This case joins a robot's waist reducer, its gear stage and its motor, and keeps their grease in. Datum: waist axis on the base's top face; y to the rear, z up.

- Base: opening 124 round, with a lobe 90 wide to y = 110; dowels at 80 radius, -30° and 210°.
- Reducer above, seat at z = 13: flange 181, pilot 144 reaching 8 below it, twelve M8 on 160 from 15°. Those at 75° and 105° miss the base.
- Centre gear, 99 across, z = -36 to -22, on a 50 × 65 × 7 bearing from z = -46. A 35 × 47 × 7 seal lies below.
- Motor axis at y = 65. Its saddle is 76 square and has a 46 spigot and two M6 screws from behind at x = ±29, z = -33, against a face at y = 92. The pinion's top is at z = -21, and for removal the motor can drop only 23.5 before sliding back.
- Turret stop pin: 32 across its sleeve, 108 radius, at 20° with the arm ahead, turning ±165°, ending at z = 16; 21 kN.
- Harness bracket under the sump: two M4 screws at x = 39, y = -12 and 4.
- Waist zero: with the arm ahead, a 6 mm gauge pin goes through turret and deck at 104 radius, 0°.

300 yearly.

One casting has to hold reducer, gear bearing and motor at true centres, so both gears' positions are machined in the same piece. Ductile iron takes the stop's blow, and sand casting forms the sump.

The deck is 228 across and 13 thick. Ten reducer screws pass through it into the base; the two over the lobe end in threads here. The gear room is 106 wide, 3.5 clear of the gear, with walls of 5 to 6 mm.

Removal sets the underside at the motor. After its drop the pinion's top is at -44.5, so I raise a step there to z = -42, and the pinion slides out with 2.5 to spare. The saddle's screws pull it against a milled face, which fixes the 65 mm centres.

The stop lug is 19 × 22 and 14 high. The blow lands about 9 above the deck: 21,000 × 9 / 1,533 mm³ = 123 MPa in bending. Grease enters at the sump's front and rises through a well under the gear.

The part in CadQuery (millimetres):

```python
"""Gear case. The base's top face, the brief's z = 0, lies at z = 193 here."""

import math
import cadquery as cq

PITCH = {4: 0.7, 6: 1, 8: 1.25}
TAP_DRILL = {4: 3.3, 6: 5, 8: 6.8}
CLEARANCE = {8: 9}
POINT = 140  # drill point
LEAD_IN = 0.5
EDGE_BREAK, CAST_EDGE = 0.5, 1  # where a hand meets them: the chamfer on cut edges, and the radius of cast ones
SLIDING = 0.015
PORT_D, PORT_PITCH = 10, 1  # grease ports for DIN 908 plugs
DOWEL_D = 6
ZERO_PIN = 6  # the gauge pin that is put through a joint to master it
TIGHT = 0.02  # interference of dowels and of a bearing's tight ring; a dowel's sliding hole is as much over
DRAFT = 1.5  # sand castings


def evenly(count, start=0):
    return tuple(start + 360 * k / count for k in range(count))


def polar(radius, angle):
    return radius * math.cos(math.radians(angle)), radius * math.sin(math.radians(angle))


WAIST_PILOT, WAIST_FLANGE_TOP, WAIST_BACK = 144, 40, 48  # hollow size 27C, 57 high
WAIST_BOLTS = tuple(polar(160 / 2, angle) for angle in evenly(12, 15))
BASE_H = 193
DECK_D, DECK_Z = 228, 206
MODULE = 1
PINION_TEETH = 33
WHEEL_TEETH = 97
MOTOR_Y = MODULE * (PINION_TEETH + WHEEL_TEETH) / 2
SUMP_D = 118
SUMP_Z = 137
SUMP_ROOM = 106
SUMP_FLOOR = 156
LOBE = 84
LOBE_R = 17
LOBE_FILLET = 12
WHEEL_BEARING_D, WHEEL_BEARING_Z = 65, 147  # its twin sits in the reducer's carrier
TUBE_SEAL_BORE, TUBE_SEAL_D, TUBE_SEAL_W = 35, 47, 7
PINION_ROOM = 38
PINION_ROOM_Z = 174
STEP_Z, STEP_R, STEP_BOSS, STEP_BOSS_Z = 151, 9, 73, 143  # the step leaves a boss round the centre gear's bearing
SADDLE_W = 76
SADDLE_GAP = 0.5
SADDLE_SPIGOT = 46
SADDLE_SPIGOT_L = 5
SADDLE_FACE = 27
SADDLE_EAR_W = 18
SADDLE_EAR_ROOM = 21
SADDLE_SCREW = 6
SADDLE_SCREW_H = 9
STEP_Y = MOTOR_Y - SADDLE_W / 2 - SADDLE_GAP
SADDLE_SCREWS = tuple((side * (SADDLE_W - SADDLE_EAR_W) / 2, 0) for side in (1, -1))
DECK_DOWELS = (polar(80, -30), polar(80, 210))
INLET_Y, INLET_Z, INLET_L, WELL_Y, WELL = -56.5, 146, 14, -45, (15, 3)  # grease goes in at the sump's front and rises through a well under the centre gear
VENT_D = 6
BRACKET_HOLES = ((39, -12), (39, 4))
ZERO_AT = 104  # the waist's zero holes, from its axis
STOP_ANGLE = 110
STOP_LUG = (19, 22, 14)


def turned(outline):
    """A solid of revolution from (radius, height) corners."""
    return cq.Workplane("XZ").polyline(outline).close().revolve(360, (0, 0, 0), (0, 1, 0))


def point(d):
    return d / 2 / math.tan(math.radians(POINT / 2))


def threaded(on, places, size, depth, drill, reach):
    """Blind threaded holes. Threads are plain, at the major diameter."""
    tool = turned([
        (0, -reach - point(drill)),
        (drill / 2, -reach),
        (drill / 2, -depth),
        (size / 2, -depth),
        (size / 2, 0),
        (0, 0),
    ]).val()
    return cq.Workplane(on).pushPoints(places).eachpoint(lambda loc: tool.moved(loc), True)


def tapped(on, places, size, depth):
    return threaded(on, places, size, depth, TAP_DRILL[size], depth + 2.5 * PITCH[size])


def deck_holes(places, d):
    """Plain holes through the deck."""
    return cq.Workplane("XY", origin=(0, 0, BASE_H)).pushPoints(places).circle(d / 2).extrude(DECK_Z - BASE_H)


LOBE_BOLTS = tuple(spot for spot in WAIST_BOLTS if spot[1] > 0 and abs(spot[0]) < LOBE / 2)  # these two end in the gear case
DECK_BOLTS = tuple(spot for spot in WAIST_BOLTS if spot not in LOBE_BOLTS)

deck = (
    cq.Workplane("XY", origin=(0, 0, BASE_H))
    .circle(DECK_D / 2)
    .extrude(DECK_Z - BASE_H, taper=DRAFT)
    .faces(">Z")
    .edges()
    .fillet(CAST_EDGE)
)

# The gear case's sump with the motor's lobe
sump_r, side = SUMP_D / 2, LOBE / 2
lobe_end = MOTOR_Y + LOBE / 2
blend_x = side + LOBE_FILLET
blend_y = math.sqrt((sump_r + LOBE_FILLET) ** 2 - blend_x**2)
neck_x, neck_y = (c * sump_r / (sump_r + LOBE_FILLET) for c in (blend_x, blend_y))
sump = (
    cq.Workplane("XY", origin=(0, 0, BASE_H))
    .moveTo(-neck_x, neck_y)
    .threePointArc((0, -sump_r), (neck_x, neck_y))
    .tangentArcPoint((side, blend_y), relative=False)
    .lineTo(side, lobe_end - LOBE_R)
    .tangentArcPoint((side - LOBE_R, lobe_end), relative=False)
    .lineTo(LOBE_R - side, lobe_end)
    .tangentArcPoint((-side, lobe_end - LOBE_R), relative=False)
    .lineTo(-side, blend_y)
    .tangentArcPoint((-neck_x, neck_y), relative=False)
    .close()
    .extrude(SUMP_Z - BASE_H, taper=1)
)

# the stop lug, across from where the pin stands with the arm ahead
radial, wide, high = STOP_LUG
lug = (
    cq.Workplane("XY", origin=((DECK_D - radial) / 2 - 1, 0, DECK_Z - CAST_EDGE))
    .placeSketch(cq.Sketch().rect(radial, wide).vertices().fillet(2))
    .extrude(CAST_EDGE + high, taper=DRAFT)
    .rotate((0, 0, 0), (0, 0, 1), STOP_ANGLE + 90)
)

# The sump's step about the motor's axis
step = (
    cq.Workplane("XY", origin=(0, STEP_Y, SUMP_Z))
    .box(SUMP_D + 2 * STEP_R, LOBE, STEP_Z - SUMP_Z, centered=(True, False, False))
    .cut(cq.Workplane("XY", origin=(0, 0, SUMP_Z)).circle(STEP_BOSS / 2).extrude(STEP_Z - SUMP_Z))
    .edges(cq.selectors.BoxSelector((-STEP_BOSS / 2, STEP_Y - 0.5, SUMP_Z + 1), (STEP_BOSS / 2, STEP_Y + 0.5, STEP_Z - 1)))
    .fillet(STEP_R)
)
boss_end = cq.Workplane("XY", origin=(0, STEP_Y, SUMP_Z)).box(
    DECK_D, LOBE, STEP_BOSS_Z - SUMP_Z, centered=(True, False, False)
)
saddle_face = cq.Workplane("XY", origin=(0, MOTOR_Y + SADDLE_FACE, STEP_Z)).box(
    DECK_D, LOBE, SADDLE_EAR_ROOM, centered=(True, False, False)
)

# Seal seat, tube way, inner ring relief, bearing seat, gear room and reducer pilot
DECK_RECESS = WAIST_BACK - WAIST_FLANGE_TOP + 0.1
seal_r = TUBE_SEAL_D / 2
tube_r = (TUBE_SEAL_BORE + 6) / 2
relief_r = (WHEEL_BEARING_D - 5) / 2
bearing_r = (WHEEL_BEARING_D + SLIDING) / 2
pilot_r = WAIST_PILOT / 2
gear_room = turned([
    (0, SUMP_Z),
    (seal_r + LEAD_IN, SUMP_Z),
    (seal_r, SUMP_Z + LEAD_IN),
    (seal_r, SUMP_Z + TUBE_SEAL_W),
    (tube_r, SUMP_Z + TUBE_SEAL_W),
    (tube_r, WHEEL_BEARING_Z - 1),
    (relief_r, WHEEL_BEARING_Z - 1),
    (relief_r, WHEEL_BEARING_Z),
    (bearing_r, WHEEL_BEARING_Z),
    (bearing_r, SUMP_FLOOR - LEAD_IN),
    (bearing_r + LEAD_IN, SUMP_FLOOR),
    (SUMP_ROOM / 2, SUMP_FLOOR),
    (SUMP_ROOM / 2, DECK_Z - DECK_RECESS),
    (pilot_r, DECK_Z - DECK_RECESS),
    (pilot_r, DECK_Z - LEAD_IN),
    (pilot_r + LEAD_IN, DECK_Z),
    (0, DECK_Z),
])

# Saddle bore and pinion room
spigot_r = SADDLE_SPIGOT / 2
pinion_room = turned([
    (0, STEP_Z),
    (spigot_r + LEAD_IN, STEP_Z),
    (spigot_r, STEP_Z + LEAD_IN),
    (spigot_r, STEP_Z + SADDLE_SPIGOT_L + 2),
    (PINION_ROOM / 2, STEP_Z + SADDLE_SPIGOT_L + 2),
    (PINION_ROOM / 2, PINION_ROOM_Z),
    (0, PINION_ROOM_Z),
]).translate((0, MOTOR_Y, 0))

# Grease well and riser
grease_well = turned([
    (0, INLET_Z - point(VENT_D)),
    (VENT_D / 2, INLET_Z),
    (VENT_D / 2, SUMP_FLOOR - WELL[1]),
    (WELL[0] / 2, SUMP_FLOOR - WELL[1]),
    (WELL[0] / 2, SUMP_FLOOR),
    (0, SUMP_FLOOR),
]).translate((0, WELL_Y, 0))

deck_edge = turned([
    (DECK_D / 2 - 2 * EDGE_BREAK, BASE_H - EDGE_BREAK),
    (DECK_D / 2 + EDGE_BREAK, BASE_H - EDGE_BREAK),
    (DECK_D / 2 + EDGE_BREAK, BASE_H + 2 * EDGE_BREAK),
])

top = cq.Plane((0, 0, DECK_Z), (1, 0, 0), (0, 0, 1))
bottom = cq.Plane((0, 0, SUMP_Z), (1, 0, 0), (0, 0, -1))
near = cq.Plane((0, INLET_Y, INLET_Z), (1, 0, 0), (0, -1, 0))
far = cq.Plane((0, MOTOR_Y + SADDLE_FACE, STEP_Z + SADDLE_SCREW_H), (1, 0, 0), (0, 1, 0))

case = (
    deck.union(sump)
    .union(lug)
    .cut(step)
    .cut(gear_room)
    .cut(grease_well)
    .cut(deck_holes(DECK_BOLTS, CLEARANCE[8]))
    .cut(tapped(top, LOBE_BOLTS, 8, 15))
    .cut(deck_holes([(ZERO_AT, 0)], ZERO_PIN))
    .cut(deck_holes(DECK_DOWELS, DOWEL_D + TIGHT))
    .cut(boss_end)
    .cut(saddle_face)
    .cut(pinion_room)
    .cut(tapped(far, SADDLE_SCREWS, SADDLE_SCREW, 12))
    .cut(tapped(bottom, [(x, -y) for x, y in BRACKET_HOLES], 4, 9))
    .cut(deck_edge)
    .cut(cq.Workplane(near).circle(16 / 2).extrude(3))
    .cut(threaded(near, [(0, 0)], PORT_D, INLET_L - 3, PORT_D - PORT_PITCH, INLET_L - 3 + 3 * PORT_PITCH))
)

result = case
```
